A laboratory heater has four arrow keys, up and down, under a clear, sealed film. The key passes a finger's push to a switch and shows its direction through the film.

Heights are from the panel's face, on the key's axis.

- Panel: 2.5 mm thick. Its window is an equilateral triangle with sides 4.2 mm from the axis and 1.25 mm corner radii. For "down" the window is turned by 180°.
- Switch: a plain round stem, 3.5 mm across, ends at -1.2 mm and travels 0.25 mm. The switch body begins at -5 mm.
- Film: its raised pillow has a flat underside at +0.5 mm, 14.5 mm across. At rest it must not load the switch.
- The key goes on from the front without tools or loose parts, and stays on.
- Push: up to 4 N, also off-centre, through gloves.
- Dry, indoors.
- 12,000 a year, all alike.

One triangular plunger serves both directions, because it can be turned by 180° with its window. At 12,000 a year it is injection moulded, in polypropylene.

It is held by a press fit alone. A 3.4 mm socket on the 3.5 mm stem stretches by 0.1 / 3.4 = 3%, which polypropylene takes without cracking. The socket is 2.8 mm deep and its end lands on the stem, so a push goes straight into the switch and not through the press fit. 

The top stands at +0.2 mm. That leaves 0.3 mm under the film, so the film does not rest on the switch. The bottom is at -4 mm, 1 mm above the switch body, and still 0.75 mm clear at the end of the stroke.

The outline leaves about 0.5 mm to the window all round. The round stem lets the key turn, but the window stops it after about 5.5°. The sides taper 1° for the mould.

The part in CadQuery (millimetres):

```python
"""Arrow key."""

import math

import cadquery as cq

ARROW_R = 7.5
ARROW_CORNER = 0.8
KEY_H = 4
PILLOW_H = 0.5  # embossed in the overlay at each key; it gives twice its height without stretching
KEY_GAP, SOCKET_D = 0.3, 3.4  # a key is pushed on its switch's stem, and stands clear of the pillow
SWITCH_H = 7.3
BOARD_DEPTH = 8.5


def triangle(radius, corner):
    half_width = radius * math.cos(math.radians(30))
    top = (0, radius)
    points = [top, (-half_width, -radius / 2), (half_width, -radius / 2), top]
    return cq.Sketch().polygon(points).vertices().fillet(corner).reset()


outline = triangle(ARROW_R, ARROW_CORNER)

socket = (
    cq.Workplane("XY")
    .workplane(offset=SWITCH_H - BOARD_DEPTH)
    .circle(SOCKET_D / 2)
    .extrude(-KEY_H)
)

key = (
    cq.Workplane("XY")
    .workplane(offset=-KEY_H)
    .placeSketch(outline)
    .extrude(KEY_H + PILLOW_H - KEY_GAP, taper=1)
    .cut(socket)
)

result = key
```
